Two electronic modules sit in the drone's nose, one for flight control and one for radio. One case should serve both: 60,000 a year.

Each board is 84 by 28 by 1.6 mm and lies on a soft gasket on a tray. From the board's middle, x runs to the rear. Screws come up from below through the tray and the board at x ±37, with M3 threads going into the case. The case should press on the same gasket and seal the module.

The radio board carries a chip 22 by 18 by 3 mm at x 6, which gives off 4 W through a soft 1.25 mm pad. The flight board has a compass.

The case shows through a slot in the nose cover, 100 by 38 mm, whose middle is at x 1. To follow the cover, its roof must rise from 31 mm above the gasket at the front end to 56 mm at the rear. Sun, dust and hose water reach it.

Heat, sealing and the compass settle the material. Plastic would keep the radio's 4 W inside, and steel would disturb the compass. Aluminium does neither, and A380 can be die-cast with its fins.

The case is 92 by 36 mm, so it passes the slot with about 3 mm at the front end, 5 mm at the rear and 1 mm at each side. Its 2.2 mm wall stands round the board, and both rest on the gasket. Two posts inside hold the board down and take the screws, so no screw pierces the roof.

A rib hangs from the roof to 1 mm above the radio chip, which squeezes the pad by a fifth and leads the heat up. On the flight board it simply stays clear. The sloping roof is 3 mm thick and carries eleven chevron fins, which stand 6 mm above it. All faces draw up or down, and only the two threads are machined.

CAD program (FreeCAD, mm):

```python
"""Module case. Finned case of the flight or the radio module; its sloping roof shows in a slot of the nose cover."""

import math

import FreeCAD as App
import Part
from FreeCAD import Vector

DRAFT, LEAST_DRAFT = 1.0, 0.55
SIDES = (-1, 1)
MODULE_L = 92
MODULE_W = 36
MODULE_H = (31, 56)
MODULE_SCREW_X = 37
RADIO_SIZE = (22, 18, 3)
RADIO_X = 6
X = Vector(1, 0, 0)
Y = Vector(0, 1, 0)
Z = Vector(0, 0, 1)
PITCH = {3: 0.5, 4: 0.7, 5: 0.8, 6: 1.0, 8: 1.25}


def corners(points, z):
    """Start, middle and end of the arc that rounds each corner (x, y, radius)."""
    spots, arcs = [Vector(p[0], p[1], z) for p in points], []
    for k, p in enumerate(spots):
        a = (spots[k - 1] - p).normalize()
        b = (spots[(k + 1) % len(spots)] - p).normalize()
        radius, half = points[k][2], a.getAngle(b) / 2
        run = radius / math.tan(half)
        middle = (a + b).normalize() * (radius / math.sin(half) - radius)
        arcs.append((p + a * run, p + middle, p + b * run))
    return arcs


def outline(points, z):
    """A wire at height z through corner points, each rounded."""
    arcs, edges = corners(points, z), []
    for arc, following in zip(arcs, [*arcs[1:], arcs[0]]):
        edges.append(Part.Arc(*arc).toShape())
        edges.append(Part.makeLine(arc[2], following[0]))
    return Part.Wire(edges)


def centred(length, width, r, z):
    x, y = length / 2, width / 2
    return outline([(-x, -y, r), (x, -y, r), (x, y, r), (-x, y, r)], z)


def pad(length, width, r, z0, z1, draft):
    """A rounded block from z0 to z1, narrowing by the draft."""
    inset = abs(z1 - z0) * math.tan(math.radians(draft))
    return Part.makeLoft([centred(length, width, r, z0),
                          centred(length - 2 * inset, width - 2 * inset, r - inset, z1)], True, True)


def boss(centre, d, z0, z1, draft):
    """A round boss, d across at z0, narrowing by the draft toward z1."""
    h = z1 - z0
    return Part.makeCone(d / 2, d / 2 - h * math.tan(math.radians(draft)), h, Vector(*centre, z0))


def chevron(x, inset, z):
    """Outline of a fin, moved inward by the inset."""
    y = 12.5 - inset
    slope = 3.5 / 12.5
    shift = inset * math.hypot(1, slope)
    left, right = x - 2.5 + shift, x + 0.5 - shift
    r = 0.9 - inset
    return outline([(left + slope * y, -y, r), (right + slope * y, -y, r), (right, 0, 0.9 + inset),
                    (right + slope * y, y, r), (left + slope * y, y, r), (left, 0, r)], z)


def fin(x, z0, z1, draft):
    inset = (z1 - z0) * math.tan(math.radians(draft))
    return Part.makeLoft([chevron(x, 0, z0), chevron(x, inset, z1)], True, True)


def beyond(height):
    """All that lies above a plane parallel to the roof."""
    block = Part.makeBox(400, 400, 200, Vector(-200, -200, height))
    return block.transformed(MODULE_ROOF.toMatrix())


def tapped(at, d, depth):
    """A tapped hole has its pilot and the drill's point under it."""
    pitch = PITCH[d]
    core, floor = (d - pitch) / 2, depth + 2 * pitch
    profile = [(0, -1.5), (d / 2, -1.5), (d / 2, depth), (core, depth), (core, floor), (0, floor + 0.6 * core), (0, -1.5)]
    face = Part.Face(Part.makePolygon([Vector(r, 0, z) for r, z in profile]))
    return face.revolve(Vector(0, 0, 0), Z, 360).translated(at)


MODULE_ROOF = App.Placement(Vector(0, 0, sum(MODULE_H) / 2),
                            App.Rotation(Y, -math.degrees(math.atan2(MODULE_H[1] - MODULE_H[0], MODULE_L))))
cast = False

fins = []
for x in range(-35, 42, 7):
    z = MODULE_ROOF.multVec(X * x).z
    fins.append(fin(x, z - 1.4, z + 9, 2).cut(beyond(6)))

case = pad(MODULE_L, MODULE_W, 6, 0, 70, DRAFT).cut(beyond(2))
recess = pad(MODULE_L - 5.4, MODULE_W - 5.4, 4, 62, 28, LEAST_DRAFT)
case = case.cut(recess.common(beyond(0)))  # leaves a rim
room = pad(MODULE_L - 4.4, MODULE_W - 4.4, 4, 0, 70, DRAFT).cut(beyond(-3))
posts = [boss((s * MODULE_SCREW_X, 0), 6, 1.6, 70, -LEAST_DRAFT) for s in SIDES]
heat_rib = pad(21.2, 6.2, 1.6, 70, 2.6 + RADIO_SIZE[2], LEAST_DRAFT).translated(Vector(RADIO_X, 0, 0))
for solid in [*posts, heat_rib]:
    room = room.cut(solid)
case = case.cut(room)
case = case.fuse(fins).removeSplitter()
if not cast:
    for s in SIDES:
        case = case.cut(tapped(Vector(s * MODULE_SCREW_X, 0, 1.6), 3, 9))

result = case
Part.show(result)
```
